- Covers the openings in a recess on top of a drill case's lid, and gives a flat face for a label.
- Datum: centre of the recess floor, outer face. The floor is 39.9 x 31.9 mm with 4.4 mm corners; its sides slope outward over a depth of 1.3 mm. The sheet is 0.6 mm thick.
- Fixing openings: two slots, 1.5 x 14.4 mm, centred 7.65 mm either side and 5.5 mm towards the lid's front edge.
- Also to be hidden: a slit opening on the centreline, from 1 mm in front of the datum to 14 mm behind it.
- Under the sheet, a moving wire link passes between the slots, up to 7.3 mm off centre. Drills pass 2.4 mm below the sheet.
- Pushed on once from outside, without tools. No load but fingers.
- 50,000 yearly; any mould must be a plain two-part one.

Polypropylene, because the fixing has to bend a long way for its size. Two 14 mm wide tabs go through the slots, and their barbs catch 0.3 mm behind the slots' outer edges. They end 1.65 mm below the sheet, clear of the drills, and stand outside the link.

The tabs would be hopelessly short on a solid plate. This one is a hollow cap, 2.8 mm high with 1 mm walls, and the tabs start from the underside of its roof. That gives about 2.5 mm of bending length, and a strain near 1.5 x 0.7 x 0.3 / 2.5² = 5%, which polypropylene takes and a brittle plastic would not.

The barbs are undercuts. Two openings in the roof, directly above them, let blades of the mould's cavity reach through and form them without slides. The outline is 39.3 x 31.3 mm, 0.3 mm clear all round.

CAD program (CadQuery, mm):

```python
"""Cover plate. Label plate in the lid's recess, on z = 0; it hides the lanced openings."""

from math import radians, tan
import cadquery as cq

T = 0.6  # the lid's sheet
PAD_Y, PAD_W, PAD_L, PAD_CORNER, PAD_DEPTH, PAD_DRAFT = -59.5, 43, 35, 6, 1.3, 50
COVER_T, COVER_H, BARB, BARB_H, BARB_Z, WINDOW = 1, 2.8, 0.35, 1.6, -T - 0.05, 1
TAB_Y, TAB_L, TAB_T = -65, 14, 0.7
TAB_X = 7.7  # the tabs stand wide enough apart for the link to lie between them
TAB_FACE = TAB_X + TAB_T - 0.05


def barb_windows():
    """The openings over the cover plate's barbs, through which the mould forms them."""
    height = COVER_H - BARB_Z
    growth = 2 * height * tan(radians(3))
    window = (
        cq.Workplane("XY", origin=(TAB_FACE + WINDOW / 2, TAB_Y - PAD_Y, BARB_Z))
        .rect(WINDOW, TAB_L)
        .workplane(offset=height)
        .rect(WINDOW + growth, TAB_L + growth)
        .loft(ruled=True)
    )
    return window.mirror("YZ", union=True)


def drafted_plate(width, length, corner, height):
    """A plate with rounded corners, its sides drafted by 3 degrees."""
    outline = cq.Sketch().rect(width, length).vertices().fillet(corner)
    return cq.Workplane("XY").placeSketch(outline).extrude(height, taper=3)


inset = PAD_DEPTH * tan(radians(PAD_DRAFT)) + 0.3
cover = drafted_plate(PAD_W - 2 * inset, PAD_L - 2 * inset, PAD_CORNER - inset, COVER_H)

# hollow, so that the tabs are long enough to spring
hollow = drafted_plate(
    PAD_W - 2 * (inset + COVER_T),
    PAD_L - 2 * (inset + COVER_T),
    PAD_CORNER - inset - COVER_T,
    COVER_H - COVER_T,
)

tip, root = BARB_Z - BARB_H, COVER_H - COVER_T
tabs = (
    cq.Workplane("XZ", origin=(0, TAB_Y - PAD_Y, 0))
    .polyline(
        [
            (TAB_X - 0.1, root),
            (TAB_X, tip),
            (TAB_FACE - 0.2, tip),
            (TAB_FACE + BARB, BARB_Z - 0.3),
            (TAB_FACE + BARB, BARB_Z),
            (TAB_FACE, BARB_Z),
            (TAB_FACE, root),
        ]
    )
    .close()
    .extrude(TAB_L / 2, both=True)
    .mirror("YZ", union=True)
)

result = cover.cut(hollow).union(tabs).cut(barb_windows())
```
